As paint runs out of a spray gun's cup, air has to get in through the lid. This plug is the way in. Allow for 300 ml of paint a minute.

It sits in the middle of the lid, in a round hole that is 8 mm in diameter at the top face and 8.1 mm at the lower end, 6 mm down. Below that the space is open. The plug must hold by itself when the gun is tilted or hung up, yet the painter pulls it out with gloved fingers to wash it, without tools. It meets paint, thinner and vapour.

One per gun, 20,000 guns a year.

Holding by itself and pulling out by hand both ask for a soft snap fit. LDPE bends without breaking and should stand a brief wash in thinner, and moulding makes the plug in one piece.

The shank is 7.98 mm, a close fit in the hole. Six slots, 1 mm wide, divide its lower part into legs that spring inwards. Each leg has a barb, 8.7 mm across in all, that catches 0.3 mm under the hole's edge. The barb's back slopes at 45 degrees, so a firm pull folds the legs in and frees the plug.

The head is 14 mm wide and 4.5 mm high, enough to grip in gloves, and hollow on top to keep the walls even.

Air enters through a 1.2 mm hole. At 300 ml a minute it flows at 5 cm³/s through 1.13 mm², or 4.4 m/s, which costs only some 30 Pa. The hole has no drip stop, so a full cup tipped far over can leak there.

CAD program (FreeCAD, mm):

```python
"""Vent plug. Its barbed legs snap under the lid's boss; their backs slope at 45 degrees, so that it pulls out for washing."""

import math

import FreeCAD as App
import Part
from FreeCAD import Vector

VENT_HEAD, VENT_HIGH = 14, 4.5
VENT_D = 8
VENT_HOLE = 1.2
VENT_BARB = (8.7, 6.4)
VENT_L = 8.6
VENT_LEGS = 6
VENT_SLOT = 5.4


def turned(*corners):
    """A solid of revolution about z through corners (diameter, z), or (diameter, z, radius) where they are round."""
    points = [Vector(d / 2, 0, z) for d, z, *_ in corners]
    bends = []
    for i, (corner, p) in enumerate(zip(corners, points)):
        if len(corner) == 3:
            r = corner[2]
            u = (points[i - 1] - p).normalize()
            v = (points[(i + 1) % len(points)] - p).normalize()
            half = u.getAngle(v) / 2
            reach = r / math.tan(half)
            middle = p + (u + v).normalize() * (r / math.sin(half) - r)
            bends.append((p + u * reach, middle, p + v * reach))
        else:
            bends.append((p,))
    edges = []
    for i, bend in enumerate(bends):
        edges.append(Part.LineSegment(bends[i - 1][-1], bend[0]).toShape())
        if len(bend) == 3:
            edges.append(Part.Arc(*bend).toShape())
    section = Part.Face(Part.Wire(edges))
    return section.revolve(Vector(0, 0, 0), Vector(0, 0, 1), 360)


d, (barb, z) = VENT_D - 0.02, VENT_BARB
body = turned((5.9, -VENT_L), (d - 0.4, -VENT_L), (barb, -z - 0.2), (barb, -z), (d, -z + (barb - d) / 2), (d, 0), (VENT_HEAD, 0), (VENT_HEAD - 0.4, VENT_HIGH, 0.6),
              (VENT_HEAD - 3, VENT_HIGH), (VENT_HEAD - 3.4, 1.4, 0.6), (VENT_HOLE, 1.4), (VENT_HOLE, 0), (5.7, 0, 0.4))

# the slots narrow upwards by 1 degree a side
x = d / 2 - 1.5
top = 0.5 - VENT_SLOT * math.tan(math.radians(1))
profile = Part.makePolygon([
    Vector(x, -0.5, -VENT_L),
    Vector(x, 0.5, -VENT_L),
    Vector(x, top, -VENT_L + VENT_SLOT),
    Vector(x, -top, -VENT_L + VENT_SLOT),
    Vector(x, -0.5, -VENT_L),
])
slot = Part.Face(profile).extrude(Vector(3, 0, 0))
slots = [slot.rotated(Vector(0, 0, 0), Vector(0, 0, 1), i * 360 / VENT_LEGS) for i in range(VENT_LEGS)]

result = body.cut(slots).removeSplitter()
Part.show(result)
```
